In a diffusion pump's boiler, vapour also rises from the outer part of the floor, and a hood must gather it and lead it into the central chimney. The chimney is an aluminium tube 80 mm outside, standing on the floor, with eight 14 mm windows centred 43 mm above it; the heated area below is 100 mm in diameter, and the oil lies about 25 mm deep. The hood is fixed to the tube and goes in and out with it through the pump's 108.3 mm bore, oil running down that wall must get back under it to the chimney, and it works at about 250 °C in vacuum; we build 200 pumps a year.

The hood has to be as wide as the bore allows, and the oil itself can seal its lower edge. A thin round shell at 200 a year suits spinning. I use 1.2 mm 5052 sheet, which forms well and welds to the aluminium tube.

- **Rim:** 103.5 mm inside, so it covers the 100 mm heated area. Outside it is 105.9 mm, which leaves 1.2 mm all round in the bore.
- **Height:** 62 mm inside. Set with its rim 3 mm off the floor, it dips about 22 mm into the oil, and returning oil passes beneath. Its crown is then at 65 mm, 15 mm above the windows.
- **Wall:** it tapers by 2°, so the shell slips off its mandrel. The gap to the bore also widens toward the crown, where the oil comes down.
- **Corner:** 4 mm inside radius, over three times the sheet's thickness, so the metal is not thinned sharply.
- **Hole:** 80.2 mm, a close fit on the tube for welding.

The model, in CadQuery:

```python
"""Boiler bell, drawn upside down: z = 0 is the crown's inside face, 65 mm above the floor in the pump, and z runs toward the rim."""

from math import cos, radians, sin, tan
import cadquery as cq

PLAY = 0.2
ROD_D = 8
TOP = (32, 577, ROD_D, 1.3, 25, 7, 7, 19.4)
MIDDLE = (55, 460, TOP[0], 1.8, 25, 16, 7, 42)
LOWER = (80, 334, MIDDLE[0], 2.5, 13, 22, 8, 66)
SPUN_T = 1.2
SPUN_R = 4
BELL = (49.6, 2, 62)

form = BELL
hole = LOWER[0] + PLAY

crown, angle, depth = form
rim = crown + depth * tan(radians(angle))
bend_x = crown - SPUN_R * tan(radians((90 - angle) / 2))


def bend(radius, degrees):
    """Point on the bend between crown and wall."""
    a = radians(degrees)
    return (bend_x + radius * cos(a), SPUN_R + radius * sin(a))


middle = -(90 + angle) / 2

result = (
    cq.Workplane("XZ")
    .moveTo(hole / 2, 0)
    .lineTo(bend_x, 0)
    .threePointArc(bend(SPUN_R, middle), bend(SPUN_R, -angle))
    .lineTo(rim, depth)
    .lineTo(rim + SPUN_T * cos(radians(angle)), depth - SPUN_T * sin(radians(angle)))
    .lineTo(*bend(SPUN_R + SPUN_T, -angle))
    .threePointArc(bend(SPUN_R + SPUN_T, middle), (bend_x, -SPUN_T))
    .lineTo(hole / 2, -SPUN_T)
    .close()
    .revolve(360, (0, 0, 0), (0, 1, 0))
)
```
